This gear turns the drive of a toy robot's arm through a right angle, from an upright motor to a horizontal gear train.

It spins on a fixed 1.5 mm steel pin. The motor's axis crosses the pin's axis squarely; call the crossing point zero and outward positive. The motor carries a 9-tooth spur pinion, module 0.4, pressure angle 20°, profile shift +0.4, 4.6 mm over its tips, between 2.6 and 6.0 mm from the pin's axis. The reduction here is 24 to 9.

The gear then drives a 26-tooth wheel of module 0.4, pressure angle 20° and profile shift −0.1 on a parallel pin 7.12 mm away, which occupies −1.1 to +0.1 mm, through 9 teeth. Along the pin there is room from a case boss at −3.7 to the next gear's hub at +2.4.

The motor gives at most 1.1 mN·m and runs at up to 14,000 rpm, so the gear turns at 5,250 rpm and carries 2.9 mN·m. Grease is allowed. Two per robot, 60,000 a year.

With a plain spur pinion on the motor, a crown gear suits better than a bevel pair: the pinion's position along its own shaft hardly matters, so nobody has to shim the motor.

Twenty-four face teeth stand on a disc 11.2 mm wide and 1 mm thick. They lie between 4.7 and 5.5 mm radius and follow the rack form that the pinion rolls on at each radius. The disc stays 0.15 mm clear of the pinion's tips. At 5.1 mm radius the tooth force is only 2.9/5.1 = 0.6 N. The gear's own 9-tooth pinion, which drives the wheel, works at 1.8 mm, so its teeth take more: 2.9/1.8 = 1.6 N, over the wheel's width of 1.2 mm. On a tooth about 0.7 mm high and 0.7 mm thick at its foot that bends with 6 × 1.6 × 0.7/(1.2 × 0.7²) = 11 MPa. Acetal yields at about 60 MPa, so moulded acetal is ample, and it runs well on steel.

The 9-tooth pinion is moulded on in one piece, 3.75 mm long, beyond a plain 4.7 mm neck. That neck passes the motor pinion's end with 0.25 mm to spare.

The bore is 1.6 mm. A raised hub of 2.8 mm takes the thrust on a small radius, and the gate is sunk in a dimple beside it, so that its stub can't rub.

The model, in build123d:

```python
"""Crown gear, about Z, which points outward.

z = 0 is the disc's inward face, at -3.45 mm from the crossing of the motor's axis and the pin's.
MOTOR_X, CROWN_X and SECOND_X count from the robot's middle instead, 6.2 mm inward of that crossing.
"""

import math
from build123d import *

LEAD_IN = 0.3
MODULE = 0.4
PINION_Z = 9
CROWN_Z = 24
SHIFT = 0.4
PRESSURE, BACKLASH, DEDENDUM = math.radians(20), 0.07, 1.35
PINION_TIP = 2.3
GEAR_BORE = 1.6
END_PLAY = 0.1
THRUST_DIA, THRUST_L = 2.8, 0.15  # each gear runs on a raised hub
CROWN_GATE_R = 2.2
DIMPLE_DIA = 1.4
DIMPLE_T = 0.3
MOTOR_X = 6.2
CROWN_DIA, CROWN_T, CROWN_ROOT, CROWN_TIP = 11.2, 1, 2.45, 1.64  # root and tip from the motor's axis
CROWN_RADII, CROWN_HUB_L = (4.7, 5.1, 5.5), 2
NECK_DIA = 4.7
CROWN_X = MOTOR_X - CROWN_ROOT - CROWN_T
SECOND_X = 8.75


def discs(centres, d):
    with BuildSketch(mode=Mode.PRIVATE) as s:
        with Locations(*centres):
            Circle(d / 2)
    return s.sketch


def shape(corners, r=0):
    with BuildSketch(mode=Mode.PRIVATE) as s:
        Polygon(*corners, align=None)
        if r:
            fillet(s.vertices(), r)
    return s.sketch


def pad(outline, plane, length, taper=0, mode=Mode.ADD):
    """Extrudes an outline from a plane, narrowing by taper; a negative length goes against the plane's normal."""
    way = plane.z_dir * math.copysign(1, length)
    extrude([face if face.normal_at().dot(way) > 0 else -face for face in (plane * outline).faces()], amount=abs(length), taper=taper, mode=mode)


def cut(outline, plane, length, taper=0):
    pad(outline, plane, length, taper, Mode.SUBTRACT)


def lead_ins(centres, d, plane, way, mode=Mode.SUBTRACT):
    """Chamfers the mouths of holes that go from a plane along its normal (way 1) or against it (-1)."""
    pad(discs(centres, d + 2 * LEAD_IN), plane, math.copysign(1.5 * LEAD_IN, way), 45, mode)


def half_tooth(module, teeth, shift, r):
    """Half the angle that an involute tooth spans at radius r."""
    base = module * teeth / 2 * math.cos(PRESSURE)
    involute = lambda a: math.tan(a) - a
    thick = module * (math.pi / 2 + 2 * shift * math.tan(PRESSURE)) - BACKLASH / 2
    return thick / (module * teeth) + involute(PRESSURE) - involute(math.acos(min(base / r, 1)))


def gear(module, teeth, shift, tip=None):
    """The outline of a spur gear with fully rounded roots, one tooth on +X."""
    pitch = module * teeth / 2
    tip, root = tip or pitch + module * (1 + shift), pitch - module * (DEDENDUM - shift)
    start = max(pitch * math.cos(PRESSURE), root)
    radii = [start + (tip - start) * f for f in (0, 0.15, 0.4, 0.7, 1)]
    polar = lambda r, a: (r * math.cos(a), r * math.sin(a))
    step, edges = 2 * math.pi / teeth, []
    foot = half_tooth(module, teeth, shift, start)
    round_from = min(start, root / (1 - step / 2 + foot))
    for k in range(teeth):
        up, down = ([polar(r, k * step + way * half_tooth(module, teeth, shift, r)) for r in radii] for way in (-1, 1))
        edges += [Edge.make_spline(up), Edge.make_three_point_arc(up[-1], polar(tip, k * step), down[-1]), Edge.make_spline(down[::-1])]
        low = round_from if start - round_from > 0.05 else start
        edges.append(Edge.make_three_point_arc(polar(low, k * step + foot), polar(root, (k + 0.5) * step), polar(low, (k + 1) * step - foot)))
        if low < start:
            edges += [Edge.make_line(polar(low, k * step - foot), up[0]), Edge.make_line(down[0], polar(low, k * step + foot))]
    return Face(Wire(edges))


def small_pinion():
    return gear(MODULE, PINION_Z, SHIFT, PINION_TIP)


def crown_section(r):
    """A crown tooth at radius r: the rack tooth that the motor pinion rolls on there."""
    rolling = r * PINION_Z / CROWN_Z
    slope = math.tan(math.acos(MODULE * PINION_Z / 2 * math.cos(PRESSURE) / rolling))
    half = math.pi * r / CROWN_Z - rolling * half_tooth(MODULE, PINION_Z, SHIFT, rolling) - BACKLASH / 4
    sunk = 0.05  # into the disc
    foot, top = half + slope * (CROWN_ROOT + sunk - rolling), half + slope * (CROWN_TIP - rolling)
    low, high = CROWN_T - sunk, CROWN_T + CROWN_ROOT - CROWN_TIP
    return (Plane.YZ.offset(r) * shape([(-foot, low), (foot, low), (top, high), (-top, high)])).face()


def dimple(r):
    """Sinks the gate into the face at z = 0, so that its vestige touches nothing."""
    cut(discs([(r, 0)], DIMPLE_DIA), Plane.XY, DIMPLE_T, 30)


def hub_and_bore(gate_r, length, hub_l=THRUST_L):
    """Under the face at z = 0 a thrust hub, the gate beside it, and the bore with a lead-in at each end."""
    if hub_l:
        pad(discs([(0, 0)], THRUST_DIA), Plane.XY, -hub_l)
    dimple(gate_r)
    Hole(GEAR_BORE / 2)
    lead_ins([(0, 0)], GEAR_BORE, Plane.XY.offset(-hub_l), 1)
    lead_ins([(0, 0)], GEAR_BORE, Plane.XY.offset(length), -1)


length = SECOND_X - THRUST_L - END_PLAY - CROWN_X
with BuildPart(mode=Mode.PRIVATE) as tooth:
    loft([crown_section(r) for r in CROWN_RADII], ruled=True)
with BuildPart() as part:
    pad(discs([(0, 0)], CROWN_DIA), Plane.XY, CROWN_T)
    with PolarLocations(0, CROWN_Z):
        add(tooth.part)
    pad(discs([(0, 0)], NECK_DIA), Plane.XY, CROWN_HUB_L)
    pad(small_pinion(), Plane.XY.offset(CROWN_HUB_L), length - CROWN_HUB_L)
    hub_and_bore(CROWN_GATE_R, length)

result = part.part
```
